- Four of these on one crankshaft rock the leg bars of a toy; 400,000 a year.
- Shaft: 2.0 mm square, 2.6 across its rounded corners. Parts are pushed on from one end, each against the last.
- Positions from the front: 0, 11.5, 34.5 and 46 mm. Phases: 0, 90, 0 and 90°.
- Midway between the first two, and between the last two, the shaft needs a journal for a 5.2 bore.
- The parts at the outer side of each pair end 3.3 from the eccentric's middle. A gear between the pairs has a key at each end, 1.3 wide and 1 long, 1.55 to 2.35 from the axis and opposite the throw that it sets.
- Each works in a fork 9.2 wide and 3.6 thick, pivoted 16.5 below the shaft on an axis sloped at 50°. The fork must swing 5.4° each way, and slews 4.1° as it does.
- Side force up to about 25 N in running, at 171 rpm, greased. If a child holds a leg still, the drive's clutch slips only at 70 mN m, which puts about 70 N on that leg's eccentric in mid-swing.
- An assembler must not be able to set a wrong phase.

The swing fixes the throw: 16.5 × cos 50° × tan 5.4° = 1.0 mm. The slewing fixes the rim. A plain cylinder 9 across and 3.6 wide, turned 4.1°, needs 9.23 mm and would use up all the fork's play. So the rim is a slice of a 9 mm ball, which fits at any angle.

A ball touches the fork's flat side only at a spot. With a leg held still in mid-swing, 70 N makes that spot 1.2 mm across and the mean pressure 64 MPa (Hertz; 2800 MPa for acetal, 1500 for the damp nylon fork). A ball sinks in freely only at about three times the yield stress, some 135 MPa for the nylon, so this leaves at most a faint dent. Nearer the ends of the swing the force is higher, but the pressure grows only with its cube root: twice the force gives 80 MPa.

One shape serves all four places. The hub is 5 across and reaches 5.75 mm to one side, half the distance to its partner. Two hubs face to face make the journal. That end has a key and, a quarter turn round, a notch, so two identical parts close only at 90°. The short end, 3.3 from the middle, has a notch for the gear's key.

The bore is a 1.95 mm square, a press fit on the shaft, with lead-ins at both ends. Acetal runs well against the bearing and the fork and moulds accurately. The gate sits on the key's tip, and the notch is 0.5 deeper to clear its mark.

CAD program (FreeCAD, mm):

```python
"""Eccentric."""

import math

import FreeCAD as App
import Part
from FreeCAD import Vector

GATE_ROOM = 0.5  # for the vestige of a gate
PLAY = 0.1  # a side, on moulded running fits
PIN_TIGHT = 1.95
PAIR_X = [54, 42.5]
THROW = 1.0
CAM_D = 9
CAM_WIDE = 3.6
CAM_STUB = 3.3
JOURNAL = 5
CRANK_POINT = 0.3
KEY_WIDE = 1.3
KEY_LONG = 1


def square(side, z):
    h = side / 2
    return Part.makePolygon([Vector(-h, -h, z), Vector(h, -h, z), Vector(h, h, z), Vector(-h, h, z), Vector(-h, -h, z)])


def square_bore(z0, z1):
    """The press seat on the crankshaft, with a lead-in at each end."""
    mouth = PIN_TIGHT + 2 * CRANK_POINT
    return Part.makeLoft([square(mouth, z0), square(PIN_TIGHT, z0 + 0.5), square(PIN_TIGHT, z1 - 0.5), square(mouth, z1)], True, True)


def phase_key(angle, z0, z1, grow=0.0):
    """A tooth on a hub's end or, grown, its notch in the next hub: the stack on the crankshaft closes in one phase only."""
    half = KEY_WIDE / 2 + grow
    x0, x1 = 1.55 - 10 * grow, 2.35 + 10 * grow
    z1 += math.copysign(grow, z1 - z0)
    key = Part.makeBox(x1 - x0, 2 * half, abs(z1 - z0), Vector(x0, -half, min(z0, z1)))
    return key.rotated(Vector(0, 0, 0), Vector(0, 0, 1), angle)


def make_eccentric():
    """Its rim is a slice of a ball, so that the fork can slew on it; two hubs, keyed a quarter turn apart, make a journal."""
    end = (PAIR_X[0] - PAIR_X[1]) / 2
    edge = math.degrees(math.asin(CAM_WIDE / CAM_D))
    cam = Part.makeSphere(CAM_D / 2, Vector(THROW, 0, 0), Vector(0, 0, 1), -edge, edge, 360)
    hubs = Part.makeCylinder(JOURNAL / 2, end + CAM_STUB, Vector(0, 0, -CAM_STUB))
    cam = cam.multiFuse([hubs, phase_key(0, end, end + KEY_LONG)]).removeSplitter()
    cam = cam.cut(square_bore(-CAM_STUB, end))
    cam = cam.cut(phase_key(90, end, end - KEY_LONG - GATE_ROOM, PLAY))
    return cam.cut(phase_key(180, -CAM_STUB, KEY_LONG - CAM_STUB, PLAY))


result = make_eccentric()
Part.show(result)
```
